Wet or gloved fingers pull this grip with up to 33 N to release a valve's lever, then push it sideways with about 110 N to swing it. It is fixed for good to a knurled brass insert 12 mm across and 22 mm long, which has a groove 2 mm wide and 10.5 mm across starting 9 mm from its foot; from that foot the grip may rise at most 39 mm, and its axis runs 43.6 mm from the surface of a pipe, where fingers need 25 mm. The line may be at 95 °C, and 6,000 grips are wanted a year.

A ball gives the same hold from every side as the lever swings. At 30 mm across it fills the fingers, and with its ribs (31.5 mm) it still leaves 28 mm to the pipe.

Phenolic stays hard at 95 °C and conducts little heat to the hand. It is pressed round the insert, so it fills the groove and can't pull off, and no glue is needed.

The ball is cut flat 13 mm below its centre, level with the insert's foot. Above the insert 6 mm of phenolic remains, so no metal shows on top. The thinnest place is the skirt at the foot, 1.5 mm round the insert, which a hard knock could chip.

The mould parts at a 3 mm band round the middle. Its 60 small ribs run along the pull, so they leave the mould freely and give wet fingers a hold when the knob is screwed on.

The model, in FreeCAD:

```python
"""Knob. The origin is the ball's centre, 13 mm above the insert's foot; z points up, away from the foot."""

import FreeCAD as App
import Part
from FreeCAD import Vector

KNOB_D, KNOB_FOOT = 30, 13  # the flat foot
BAND_D, RIBS, RIB_D, RIB_LENGTH = 30.4, 60, 1.1, 3
INSERT_D = 12
INSERT_LENGTH = 22
ANCHOR_D, ANCHOR_WIDTH, ANCHOR_AT = 10.5, 2, 9


def insert_body():
    """The insert's outside: its groove takes the pull, and its knurl the twist."""
    at = Vector(0, 0, ANCHOR_AT)
    groove = Part.makeCylinder(INSERT_D, ANCHOR_WIDTH, at).cut(
        Part.makeCylinder(ANCHOR_D / 2, ANCHOR_WIDTH, at)
    )
    return Part.makeCylinder(INSERT_D / 2, INSERT_LENGTH).cut(groove)


above_foot = Part.makeBox(
    2 * KNOB_D, 2 * KNOB_D, 2 * KNOB_D, Vector(-KNOB_D, -KNOB_D, -KNOB_FOOT)
)
band = Part.makeCylinder(BAND_D / 2, RIB_LENGTH, Vector(0, 0, -RIB_LENGTH / 2))
rib = Part.makeCylinder(RIB_D / 2, RIB_LENGTH, Vector(-BAND_D / 2, 0, -RIB_LENGTH / 2))
ribs = [rib.rotated(Vector(0, 0, 0), Vector(0, 0, 1), i * 360 / RIBS) for i in range(RIBS)]

result = (
    Part.makeSphere(KNOB_D / 2)
    .common(above_foot)
    .fuse(band.multiFuse(ribs).removeSplitter())
    .cut(insert_body().translated(Vector(0, 0, -KNOB_FOOT)))
    .removeSplitter()
)
Part.show(result)
```
